At each end of a wafer sorter's frame, a short post joins the foot rail to the cabinet rail 392 mm above it; both rails are 40 mm wide, and one design has to serve both ends. With heights counted from the foot rail's top, the end panel's M4 screws enter the outer face on its middle line at 118 and 260 mm, a 40 mm wide cross rail meets the lowest 40 mm of the inner face, and at one end a fan lead climbs that face, tied down at 175 and 315 mm. A person may lean on the post with 250 N; it stands in a cleanroom at 20 to 24 °C, and 80 are needed a year.

The post closes a gap of 392 mm between two 40 mm rails, so I saw it square from 40 × 40 × 3 mm S235 tube, flush with both. It is welded in, then drilled and powder coated with the frame.

Strength does not set the section. A push of 250 N at mid-height gives 250 N × 392 mm / 4 = 24.5 N m, which is about 5 MPa on a section modulus of 4.8 cm³. The wall matters more for the panel's screws: 3 mm holds four turns of M4, so the two holes are tapped straight into the tube.

The fan lead is held by cable ties, each through two 4.5 mm holes 11 mm apart in the inner wall. All holes lie on the post's middle line or evenly about it. Turned half round, the same piece therefore fits the other end, where the tie holes stay empty.

The model, in build123d:

```python
"""End stud, drawn in its place at one end of the frame.

z = 0 is the floor, so the foot rail's top lies at z = 95; the outer face looks to -y.
"""

from typing import NamedTuple
from build123d import *

TUBE, TUBE_WALL, TUBE_CORNER = 40, 3, 4.5
END = 788  # the frame's end faces
NEAR_Y = (-END, -END + TUBE)
LONG_Y = (-END + TUBE, END - TUBE)
REAR_X, MID_X, PORTAL_X, FRONT_X = (-658, -618), (-278, -238), (-106, -6), (290, 330)
REAR, WALL = REAR_X[0], PORTAL_X[1]  # the frame's rear face, and its port wall
WALL_RAIL_X, SILL_X = (WALL - TUBE, WALL), (WALL - 20, WALL)
BASE_Z = (55, 95)
WAIST_Z = (487, 567)
DECK_BEAM_Z = (727, 767)
SHELF_ARM_Z = (780, 820)
TOP_Z = (1625, 1665)
PORT_RAIL_Z = (215, 255)
SILL_Z = (780, 880)
HEADER_Z = (1370, 1410)
REAR_WAIST_Z = (527, WAIST_Z[1])
TRACK_BEAMS_AT, DECK_BEAM_AT = (-585, -305), -253
PLUG_WELD = 10
LEVELLER_LONG = 10
LEVEL_GAP = 2
PORT_RAIL_X = (WALL - LEVEL_GAP - TUBE, WALL - LEVEL_GAP)
SHEET = 1.5
SKIN = END + SHEET
FRONT = 455
SHELF_TOP, ROOF = SHELF_ARM_Z[1] + SHEET, TOP_Z[1]
PANE = 6
FAN_LEAD_AT = (-120, 703)
REAR_DOOR_Y = (-746, -22)
REAR_DOOR_DEEP = 18
REAR_DOORS_AT = (0, 768)
HINGES_AT = (170, 452)
HINGE_OUT = 5
HOOD_SHEET = 2
TUB_X = (REAR_X[1], WALL_RAIL_X[0])
CLAMP_SHEET = 3
GUARD_X = (4, 404)
GUARD_Z = (858, 1862)
GUARD_OPEN_Z = (906, 1814)
GUARD_PLATE = 5
GUARD_FOOT_AT = -771
GUARD_PITCH = 440
GUARD_FOOT_X = (WALL, GUARD_X[0])
GUARD_BOLTS_APART = 32
GUARD_RIB_Z = (GUARD_OPEN_Z[0] - 10.5, GUARD_OPEN_Z[0] - 10.5 + GUARD_PLATE)
UPRIGHT_Z = (515, 1658)
PORT_PITCH = 505
PORTS_AT = (-PORT_PITCH, 0, PORT_PITCH)
PORT_PLATE_X = (WALL, 4)
PORT_BOLTS_APART, PORT_BOLTS_AT = 400, (sum(PORT_RAIL_Z) / 2, 798)
BED_Z = (687, 702)
BED_PITCH = 420
TRACK_BEAM_TOP = BED_Z[0] - LEVEL_GAP
ALIGNER_AT = (-190, PORT_PITCH / 2)
MOUNTING_Y, MOUNTING_Z, MOUNTING_FACE = (-734, -34), (104, 518), MID_X[0] - 3
TIE_HOLE = 4.5
ADD, CUT = Mode.ADD, Mode.SUBTRACT
ON_BASE, FROM_TOP = (Align.CENTER, Align.CENTER, Align.MIN), (Align.CENTER, Align.CENTER, Align.MAX)
WAYS = {"+X": (1, 0, 0), "-X": (-1, 0, 0), "+Y": (0, 1, 0), "-Y": (0, -1, 0), "+Z": (0, 0, 1), "-Z": (0, 0, -1)}


def mid(span):
    return (span[0] + span[1]) / 2


def size(span):
    return span[1] - span[0]


def about(middle, length):
    return middle - length / 2, middle + length / 2


def grown(span, by):
    return span[0] - by, span[1] + by


def grid(us, vs):
    return [(u, v) for u in us for v in vs]


def row(middle, pitch, count):
    return [middle + pitch * (k - (count - 1) / 2) for k in range(count)]


def across(axis, level):
    """The sketch plane square to an axis. Its two coordinates are y, z for X; x, z for Y; x, y for Z."""
    return {"X": Plane.YZ.offset(level), "Y": Plane.XZ.offset(-level), "Z": Plane.XY.offset(level)}[axis]


def seat(point, way="+Z", along=None):
    """A place whose z points the given way, and whose x lies along the other."""
    return Plane(point, WAYS[along or ("+Y" if way[1] == "X" else "+X")], WAYS[way]).location


def push(sketch, axis, span, mode=ADD):
    """Extrudes a flat sketch along an axis, over the span."""
    extrude(across(axis, span[0]) * sketch, amount=size(span), dir=WAYS["+" + axis], mode=mode)


def slab(axis, span, us, vs, corner=0, mode=ADD, at=((0, 0),)):
    """A rectangle with round corners, or a pattern of them, extruded along the axis."""
    with BuildSketch(mode=Mode.PRIVATE) as sketch:
        with Locations(*[(mid(us) + u, mid(vs) + v) for u, v in at]):
            RectangleRounded(size(us), size(vs), corner) if corner else Rectangle(size(us), size(vs))
    push(sketch.sketch, axis, span, mode)


def tube(axis, span, us, vs):
    slab(axis, span, us, vs, TUBE_CORNER)
    slab(axis, span, grown(us, -TUBE_WALL), grown(vs, -TUBE_WALL), TUBE_CORNER - TUBE_WALL, CUT)


def tie_holes(seats, deep, apart=11, diameter=TIE_HOLE):
    """Two holes for each cable tie; the cable runs along its seat's x."""
    with Locations(*[at * Pos(0, y, 0) for at in seats for y in about(0, apart)]):
        Cylinder(diameter / 2, deep, align=FROM_TOP, mode=CUT)


CLEARANCE = {2: 2.4, 2.5: 2.9, 3: 3.4, 4: 4.5, 5: 5.5, 6: 6.6, 8: 9}
HEADS = {  # across, high, key
    "Cap": {2: (3.8, 2, 1.5), 2.5: (4.5, 2.5, 2), 3: (5.5, 3, 2.5), 4: (7, 4, 3), 5: (8.5, 5, 4), 6: (10, 6, 5), 8: (13, 8, 6)},
    "Button": {3: (5.7, 1.65, 2), 4: (7.6, 2.2, 2.5), 5: (9.5, 2.75, 3), 6: (10.5, 3.3, 4), 8: (14, 4.4, 5)},
    "Countersunk": {3: (6.72, 1.86, 2), 4: (8.96, 2.48, 2.5), 5: (11.2, 3.1, 3), 6: (13.44, 3.72, 4)},
    "Set": {3: (3, 0, 1.5), 4: (4, 0, 2), 5: (5, 0, 2.5)},
}
CLINCH_SHANK = 5.4


class Screws(NamedTuple):
    """A pattern of like screws. grip: what they pass before their thread; sunk: the counterbore; nuts: the sheet that carries clinch nuts."""
    head: str
    d: float
    length: float
    grip: float
    sunk: float
    nuts: float
    places: tuple

    def at(self, *frames):
        return self._replace(places=tuple(frame * place for frame in frames for place in self.places))

    def far(self):
        """The same pattern at the other end of the machine."""
        planes = [Plane(place) for place in self.places]
        return self._replace(places=tuple(Plane((p.origin.X, -p.origin.Y, p.origin.Z), z_dir=(p.z_dir.X, -p.z_dir.Y, p.z_dir.Z)).location for p in planes))


def screws(head, d, length, way, level, spots, grip, sunk=0, nuts=0):
    """Screws whose heads look the given way and bear at that level."""
    return Screws(head, d, length, grip, sunk, nuts, tuple(seat(across(way[1], level).from_local_coords(spot), way) for spot in spots))


def clear(*patterns):
    """Clearance holes, with their counterbores and countersinks."""
    for s in patterns:
        wide, high, _ = HEADS[s.head][s.d]
        with Locations(*s.places):
            Cylinder(CLEARANCE[s.d] / 2, s.length, align=FROM_TOP, mode=CUT)
            if s.sunk:
                Cylinder((wide + (1 if s.d > 3 else 0.5)) / 2, s.sunk, align=ON_BASE, mode=CUT)
            if s.head == "Countersunk":
                Cone(s.d / 2, wide / 2, high, align=FROM_TOP, mode=CUT)


def tap(*patterns, past=3):
    """Tapped holes through a wall, or the holes for its clinch nuts."""
    for s in patterns:
        with Locations(*[place * Pos(0, 0, -s.grip) for place in s.places]):
            Cylinder((CLINCH_SHANK if s.nuts else s.d) / 2, s.length - s.grip + past, align=FROM_TOP, mode=CUT)


HERE = Location()
PORTS = [Pos(0, y, 0) for y in PORTS_AT]
GUARD_SEATS = [HERE, Pos(0, 0, 2 * mid(GUARD_Z)) * Rot(180, 0, 0)]
REAR_DOOR_SEATS = [Pos(0, y, 0) for y in REAR_DOORS_AT]
HINGE_SEATS = [Pos(REAR - HINGE_OUT, REAR_DOOR_Y[1] + 1, z) for z in HINGES_AT]
DOOR_SWITCH_SEAT = Pos(REAR + REAR_DOOR_DEEP, REAR_DOOR_Y[0] + 80, REAR_WAIST_Z[0])
PANEL_SWITCH_IN, PANEL_SWITCH = 13.5, (20, 30, 20)  # from the panel to its interlock switch
PANEL_SWITCH_SEATS = [Pos(FRONT - SHEET - PANEL_SWITCH_IN, mid(NEAR_Y), SHELF_ARM_Z[0]) * Rot(0, 0, 180), *[Pos(REAR + PANEL_SWITCH_IN, y, DECK_BEAM_Z[0]) for y in (-215, 60)]]  # upper front, rear panels
TUB_SIDES = [HERE, Pos(2 * mid(TUB_X), 0, 0) * Rot(0, 0, 180)]
POST_TIES = [[seat((PORTAL_X[0] + 20, y, z), way, "+Z") for z in row(460, 137, 5)] for y, way in zip(LONG_Y, ("+Y", "-Y"))]
FAN_LEAD_TIES = [seat((x, LONG_Y[0], z), "+Y", "+Z") for x, z in ((mid(MID_X), 270), (mid(MID_X), 410), (FAN_LEAD_AT[0] - 75, mid(WAIST_Z)))]
PORT_RAIL_TIES = [seat((PORT_RAIL_X[0], y, mid(PORT_RAIL_Z)), "-X", "+Z") for y in (-655, ALIGNER_AT[1])]  # the upright's lead, the aligner's
MULLION_TIES = [seat((SILL_X[0], ALIGNER_AT[1], z), "-X", "+Z") for z in (mid(SILL_Z), 950, 1060, 1170)]


def end_screws(spots):
    return screws("Button", 4, 8, "-Y", -SKIN, spots, SHEET)


CHAMBER_PANEL_SCREWS = end_screws([*grid([-630], (1642, 1517, 1497)), (-122, 547), *grid((-309, -262), (536, 556))])
DECK_RAIL_SCREWS = end_screws(grid((-473, -392), [713]))
CABINET_PANEL_SCREWS = end_screws([*grid([mid(MID_X)], (mid(BASE_Z), 213, 355, 498)), *grid([mid(REAR_X)], (mid(BASE_Z), 152)), (-447, mid(BASE_Z))])
SHELF_PANEL_SCREWS = end_screws([*grid((267, mid(FRONT_X)), (536, 556)), (416, 790)])
TOE_PANEL_SCREWS = end_screws([*grid([mid(FRONT_X)], (mid(BASE_Z), 213, 355, 498)), *grid([120], (mid(BASE_Z), 498))])
POST_COVER_SCREWS = end_screws([(-69, 46), *grid((-84, -28), [1850])])
WINDOW_POST_SCREWS = screws("Button", 4, 12, "-Y", -SKIN - PANE, grid([-636], row(1028, 200, 3)), PANE + SHEET)
WINDOW_SILL_SCREWS = screws("Button", 4, 12, "-Y", -SKIN - PANE, grid((-499, -155), [679]), PANE + SHEET)
MOUNTING_SCREWS = screws("Button", 4, 8, "-X", MOUNTING_FACE, grid(grown(MOUNTING_Y, -30), grown(MOUNTING_Z, -16)), MID_X[0] - MOUNTING_FACE)
REAR_PANEL_SCREWS = screws("Button", 4, 8, "-X", REAR - SHEET, [*grid((mid(NEAR_Y), -11), (900, 1300)), *grid((-680, -100), (mid(REAR_WAIST_Z), mid(TOP_Z)))], SHEET)
HINGE_POST_SCREWS = screws("Countersunk", 4, 10, "-X", HINGE_OUT - 4, grid([19], about(0, 30)), 4)
DOOR_SWITCH_SCREWS = screws("Cap", 4, 25, "-Z", -20, grid([10], about(0, 36)), 20)
PANEL_SWITCH_SCREWS = screws("Cap", 4, 25, "-Z", -PANEL_SWITCH[2], grid([13], about(0, 20)), PANEL_SWITCH[2])
SHELF_SCREWS = screws("Button", 4, 8, "+X", WALL + SHEET, grid(row(0, 480, 4), [838]), SHEET)
SHELF_END_SCREWS = screws("Button", 4, 8, "+Z", SHELF_TOP, grid((60, 390), [mid(NEAR_Y)]), SHEET)
PANE_SCREWS = screws("Countersunk", 4, 12, "+X", 0, grid(about(0, 380), (866, 1380)), PANE)
FASCIA_SCREWS = screws("Button", 4, 8, "+X", WALL + SHEET, grid(row(0, 725, 3), (1401, mid(TOP_Z))), SHEET)
HOOD_SCREWS = screws("Button", 4, 8, "+Z", ROOF + HOOD_SHEET, grid((mid(REAR_X), mid(WALL_RAIL_X)), row(0, 660, 3)), HOOD_SHEET)
TUB_SCREWS = screws("Button", 4, 8, "+X", TUB_X[0] + SHEET, grid(about(0, 1360), [mid(TOP_Z)]), SHEET)
FILTER_CLAMP_SCREWS = screws("Button", 4, 10, "+X", TUB_X[0] + SHEET + CLAMP_SHEET, grid(row(0, 440, 3), [TOP_Z[0] + 12]), SHEET + CLAMP_SHEET)
LAMP_SCREWS = screws("Cap", 4, 10, "-X", WALL_RAIL_X[0] - 4, grid(about(-260, 780), [mid(HEADER_Z)]), 4)
GUARD_RIBS_AT = (mid(GUARD_RIB_Z), 2 * mid(GUARD_Z) - mid(GUARD_RIB_Z))
GUARD_POST_SCREWS = screws("Button", 8, 30, "+X", GUARD_FOOT_X[1] + GUARD_PLATE, grid([GUARD_FOOT_AT], [mid(GUARD_Z), *[z for rib in GUARD_RIBS_AT for z in about(rib, GUARD_BOLTS_APART)]]),
                           size(GUARD_FOOT_X) + GUARD_PLATE + TUBE_WALL)
UPRIGHT_SCREWS = screws("Button", 4, 8, "-Y", -SKIN - SHEET, grid([mid(PORTAL_X)], row(mid(UPRIGHT_Z), 510, 3)), 2 * SHEET)
PORT_SCREWS = screws("Cap", 6, 20, "+X", PORT_PLATE_X[1], grid(about(0, PORT_BOLTS_APART), PORT_BOLTS_AT[1:]), size(PORT_PLATE_X) + TUBE_WALL)
PORT_FOOT_SCREWS = screws("Cap", 6, 20, "+X", PORT_RAIL_X[1] + LEVELLER_LONG, grid(about(0, PORT_BOLTS_APART), PORT_BOLTS_AT[:1]), LEVELLER_LONG + TUBE_WALL)
ALIGNER = Pos(0, ALIGNER_AT[1], 0)
BED_SCREWS = screws("Cap", 6, 20, "+Z", TRACK_BEAM_TOP + LEVELLER_LONG, grid(TRACK_BEAMS_AT, row(0, BED_PITCH, 4)), LEVELLER_LONG + TUBE_WALL)
REAR_DECK_SCREWS = screws("Button", 4, 8, "+Z", DECK_BEAM_Z[1] + SHEET, grid([mid(REAR_X)], row(0, 440, 4)), SHEET)
FRONT_DECK_SCREWS = screws("Button", 4, 8, "+Z", DECK_BEAM_Z[1] + SHEET, grid([DECK_BEAM_AT], row(-55, 260, 6)), SHEET)
ALIGNER_SCREWS = screws("Cap", 4, 16, "-X", SILL_X[0] - 10, grid(about(0, 38), (1272, 1296)), 10)
END_WALL_SCREWS = [CHAMBER_PANEL_SCREWS, DECK_RAIL_SCREWS, CABINET_PANEL_SCREWS, SHELF_PANEL_SCREWS, TOE_PANEL_SCREWS, POST_COVER_SCREWS,
                   WINDOW_POST_SCREWS, WINDOW_SILL_SCREWS, REAR_PANEL_SCREWS, SHELF_END_SCREWS]
FRAME_SCREWS = [*END_WALL_SCREWS, *[s.far() for s in END_WALL_SCREWS], UPRIGHT_SCREWS,
                MOUNTING_SCREWS.at(*REAR_DOOR_SEATS), HINGE_POST_SCREWS.at(*HINGE_SEATS).at(*REAR_DOOR_SEATS), DOOR_SWITCH_SCREWS.at(DOOR_SWITCH_SEAT).at(*REAR_DOOR_SEATS),
                SHELF_SCREWS, PANE_SCREWS.at(*PORTS), FASCIA_SCREWS, HOOD_SCREWS, TUB_SCREWS.at(*TUB_SIDES), FILTER_CLAMP_SCREWS.at(*TUB_SIDES),
                PANEL_SWITCH_SCREWS.at(*PANEL_SWITCH_SEATS), LAMP_SCREWS, REAR_DECK_SCREWS, FRONT_DECK_SCREWS, ALIGNER_SCREWS.at(ALIGNER)]
BAR_SCREWS = [PORT_SCREWS.at(*PORTS), PORT_FOOT_SCREWS.at(*PORTS), BED_SCREWS, GUARD_POST_SCREWS.at(*GUARD_SEATS)]
PLUG_WELDS = [*[seat((WALL, *spot), "+X") for spot in grid(PORTS_AT, PORT_BOLTS_AT[1:]) + grid(about(0, 2 * GUARD_FOOT_AT), about(mid(GUARD_Z), GUARD_PITCH))],
              *[seat((PORT_RAIL_X[1], y, PORT_BOLTS_AT[0]), "+X") for y in PORTS_AT], *[Pos(*spot, TRACK_BEAM_TOP) for spot in grid(TRACK_BEAMS_AT, row(0, BED_PITCH, 3))]]


def pin_holes(seats, d, deep):
    with Locations(*seats):
        Cylinder(d / 2, deep, align=FROM_TOP, mode=CUT)


axis = "Z"
xs = MID_X
ys = NEAR_Y
zs = (BASE_Z[1], WAIST_Z[0])

def mine(places, deep):
    return tuple(p for p in places if all(a < v < b for v, (a, b) in zip((p * Pos(0, 0, -deep - 1)).position, (xs, ys, zs))))

spans = dict(X=xs, Y=ys, Z=zs)
with BuildPart() as piece:
    tube(axis, spans.pop(axis), *spans.values())
    for s in FRAME_SCREWS:
        if places := mine(s.places, s.grip):
            tap(s._replace(places=places))
    for s in BAR_SCREWS:
        if places := mine(s.places, s.grip - TUBE_WALL):
            clear(s._replace(places=places))
            pin_holes(mine(PLUG_WELDS, 0), PLUG_WELD, TUBE_WALL)
    if places := mine([*POST_TIES[0], *POST_TIES[1], *FAN_LEAD_TIES, *PORT_RAIL_TIES, *MULLION_TIES], 0):
        tie_holes(places, TUBE_WALL)

result = piece.part
```
